The conveyor's stands are adjustable in height, so the diagonal that steadies each one sideways has to telescope. This is its lower, outer half. Distances are from the lower pin.

- **Lower pin:** M6, through a 4 mm lug that lies against one side of the brace. The pin is 26 mm above the stand's cross tube and 26 mm from the column. The brace swings on it from 40° to 56° above level.
- **Upper pin:** 534 mm away with the stand at its lowest, 721 mm at its highest.
- **Inner half:** 16 mm square. Its lower end is 56 mm away at the lowest setting and 243 mm at the highest.
- **Lock:** an M8 bolt, tightened to 4 N m by the fitter, presses on the inner half.

The brace carries none of the conveyor's weight. It stands in warm, dusty air and is seldom moved. Quantity: 80 a year.

The outer half must guide a 16 mm bar over 187 mm of travel and lock it. Square tube of 20 x 20 x 1.5 mm in S235 has a 17 mm bore, so the bar slides with 0.5 mm to each side and can't turn.

The tube is 410 mm long and reaches 398 mm past the lower pin. At full height 155 mm of the bar is still inside, and at the lowest setting the mouth stays 136 mm short of the upper pin.

The 6.2 mm pin hole is 12 mm from the end. The end's corners then swing on a radius of 15.6 mm and clear the cross tube and the column, both 26 mm away.

A 1.5 mm wall would hold little more than one turn of an M8 thread. A 10.5 mm hole, 14 mm from the mouth and in the upper face, therefore locates a weld nut for the lock bolt. The tube is zinc plated after welding, because sliding would scrape paint off.

CAD program (OpenSCAD, mm):

```openscad
// Brace tube.

$fn = 96;

WELD_NUT_HOLE = 10.5;
BRACE_HOLE = 6.2;
BRACE_W = 20;
BRACE_WALL = 1.5;
BRACE_R = 2.5;
BRACE_L = 410;
BRACE_EYE = 12;
BRACE_CLAMP = 384;
eps = 0.1;

module rounded_rectangle(width, height, radius) {
    offset(r = radius)
        square([width - 2 * radius, height - 2 * radius], center = true);
}

module tube_section(width, height, wall, radius) {
    difference() {
        rounded_rectangle(width, height, radius);
        rounded_rectangle(width - 2 * wall, height - 2 * wall, radius - wall);
    }
}

// Square tube along z, with its eye along y at the origin.
module brace_bar(width, length) {
    difference() {
        translate([0, 0, -BRACE_EYE])
            linear_extrude(length)
                tube_section(width, width, BRACE_WALL, BRACE_R);
        rotate([90, 0, 0])
            cylinder(d = BRACE_HOLE, h = width + 2 * eps, center = true);
    }
}

difference() {
    brace_bar(BRACE_W, BRACE_L);
    // Weld nut hole, through the +x wall only
    translate([BRACE_W / 2 - BRACE_WALL - eps, 0, BRACE_CLAMP])
        rotate([0, 90, 0])
            cylinder(d = WELD_NUT_HOLE, h = BRACE_WALL + 2 * eps);
}
```
